A vacuum pump's base has two identical outlet seats on adjacent sides, and this part closes the unused one, with room air outside and about 5 mbar inside. Measured inward from the flat side, the seat is a 28 mm bore 7 mm deep with its mouth opened to 29 mm, then an M24 x 1.5 thread down to 27 mm; a gas duct crosses from 28.5 mm on, and the seal is an O-ring of 25 mm bore and 2 mm cord. Users may swap it with the outlet port, and an adapter can be bolted flat over the closed seat, so nothing may stand proud of the side; each pump has one, which makes 2,000 a year.

Air presses on the 28 mm seal with 0.1 x 616 = 62 N, and it presses inward. A shoulder 7 mm down rests on the seat's step and takes this, so the thread only has to hold the plug in place. Aluminium 6061 turned from bar is ample.

The O-ring lies in a groove with a 25 mm floor. That leaves 1.5 mm for the 2 mm cord, a squeeze of a quarter, and the ring slips over the 24 mm thread and is stretched only over the 28 mm land beside the groove. Behind the shoulder a 3 mm relief lets the threading tool run out. The thread ends 24 mm down, 4.5 mm short of the duct.

The outer face lies flush with the side, so there is no head to grip. Two 2.5 mm holes on a 15 mm circle take a pin spanner instead. They are only 3 mm deep in a solid body, so they open no leak path.

The part in OpenSCAD (millimetres):

```openscad
// Port plug.

$fn = 96;

PLAY = 0.04;
GLAND_DEEP = 1.5;
GLAND_WIDE = 2.65;
PORT_SEAT = 28;
PORT_DEEP = 7;
PORT_THREAD = 24;
PORT_LONG = 24;
PORT_GLAND = -5.5;
PIN_HOLE = 2.5;
PLUG_PINS = 15;
PLUG_PIN_DEEP = 3;
eps = 0.01;

// Point at a distance from p towards q.
function toward(p, q, distance) = p + (q - p) / norm(q - p) * distance;

// Half section of a turned piece from its corners: [diameter, height] or [diameter, height, chamfer].
module section(corners) {
    points = [for (c = corners) [c[0] / 2, c[1]]];
    n = len(points);
    polygon([
        for (i = [0 : n - 1], side = len(corners[i]) > 2 ? [n - 1, 1] : [0])
            side == 0 ? points[i] : toward(points[i], points[(i + side) % n], corners[i][2])
    ]);
}

// Corners of an O-ring groove in a spigot that enters a bore of d.
function gland(d, z, play = PLAY) =
    let (root = d - 2 * GLAND_DEEP)
    [[d - play, z], [root, z], [root, z + GLAND_WIDE], [d - play, z + GLAND_WIDE]];

// Corners that outlet port and plug share: thread, relief and sealed spigot.
function port_shank() =
    let (neck = PORT_THREAD - 2.4, relief = -PORT_DEEP - 3)
    [
        [PORT_THREAD, -PORT_LONG, 1],
        [PORT_THREAD, relief],
        [neck, relief],
        [neck, -PORT_DEEP],
        [PORT_SEAT - PLAY, -PORT_DEEP, 0.3],
        each gland(PORT_SEAT, PORT_GLAND)
    ];

module port_plug_section() {
    section([[0, -PORT_LONG], each port_shank(), [PORT_SEAT - PLAY, 0, 0.4], [0, 0]]);
}

module plug() {
    difference() {
        rotate_extrude() port_plug_section();
        for (a = [0, 180])
            rotate([0, 0, a])
                translate([PLUG_PINS / 2, 0, -PLUG_PIN_DEEP])
                    cylinder(d = PIN_HOLE, h = PLUG_PIN_DEEP + eps);
    }
}

plug();
```
